- Leads a cupped steel tape (16 wide, 2.5 deep over the cup) straight up out of a nip, and is the seat on which a folded mast rests.
- Datum: tape's middle, at the seat's height.
- Drive roller, 40 diameter: axis 24 below, 19.8 to one side. Idler, 16 diameter: axis 24 below, 8.1 to the other. The idler's fork is 20.5 wide inside; its top is 6 below the seat.
- Mast: a 28.1 mm ring sits on the seat, pressed down with up to 25 N. A fixed 29 mm tube starts 0.5 above it.
- Mounting plate: a vertical face 15 from the tape's middle, across the tape's width, with two M3 at ±23 along it, 3 above the seat.
- Deck underside 14 above the seat.
- The tape pushes with 18 N and must not buckle.
- Dry, indoors; 30 a year.

The tape is weakest where nothing holds it, just above the nip. Two lips therefore reach 11 mm below the seat, to within 13 mm of the nip line and about 0.6 mm of the roller. They are 19.6 mm wide, so they fit inside the fork.

The slot is 3.2 × 17 mm, enough for the cup and the 16 mm width. It flares to 5.2 mm over its lowest 3 mm, so the tape's end finds its way in.

The seat is a 30 × 32 mm plate, 3 mm thick, larger than the mast's ring. Two 4 mm ears stand 8 mm above it for the screws. They are parted by 26 mm so that the fixed tube comes down between them.

Lips, flared slot and upturned ears would take several set-ups to mill, and 30 a year won't pay for a mould. Printed PA12 gives the shape in one piece, and the tape slides on it dry.

The model, in CadQuery:

```python
"""Tape guide. Leads the tape out of the nip and carries the stowed mast. It is drawn upright, with its upper face on z = 0."""

import cadquery as cq

M3_CLEAR = 3.4
MAST_FOOT_Z = 70
TAPE_W = 16
TAPE_SLOT = 3.2
PLATE_X = 15
GUIDE_SCREWS = [(-23, 73), (23, 73)]
GUIDE_T, GUIDE_EAR_T, GUIDE_LIP, GUIDE_W = 3, 4, 8, 19.6


def shifted(points, by):
    return [(x + by[0], y + by[1]) for x, y in points]


reach, slot, low = GUIDE_SCREWS[1][0] + 5, TAPE_SLOT / 2, -GUIDE_T - GUIDE_LIP

plate = (
    cq.Workplane("XY", origin=(0, 0, -GUIDE_T))
    .box(2 * PLATE_X, 2 * PLATE_X + 2, GUIDE_T, centered=(True, True, False))
    .edges("|Z")
    .fillet(3)
)

# ears
ears = (
    cq.Workplane("YZ", origin=(PLATE_X - GUIDE_EAR_T, 0, -GUIDE_T))
    .rect(2 * reach, 11, centered=(True, False))
    .extrude(GUIDE_EAR_T)
    .edges("|X")
    .fillet(2)
)
gap = cq.Workplane("YZ").rect(2 * PLATE_X - 4, 11, centered=(True, False)).extrude(PLATE_X + 1)
screws = (
    cq.Workplane("YZ")
    .pushPoints(shifted(GUIDE_SCREWS, (0, -MAST_FOOT_Z)))
    .circle(M3_CLEAR / 2)
    .extrude(PLATE_X + 1)
)
ears = ears.cut(gap).cut(screws)

# lips that reach down between roller and idler
lips = (
    cq.Workplane("YZ")
    .polyline([(-7, -GUIDE_T), (-3.8, low), (3.8, low), (7, -GUIDE_T)])
    .close()
    .extrude(GUIDE_W / 2, both=True)
)

# the slot, with its flared mouth
tape_slot = (
    cq.Workplane("YZ")
    .polyline([(-slot, 0), (-slot, low + 3), (-slot - 1, low), (slot + 1, low), (slot, low + 3), (slot, 0)])
    .close()
    .extrude(TAPE_W / 2 + 0.5, both=True)
)

result = plate.union(ears).union(lips).cut(tape_slot)
```
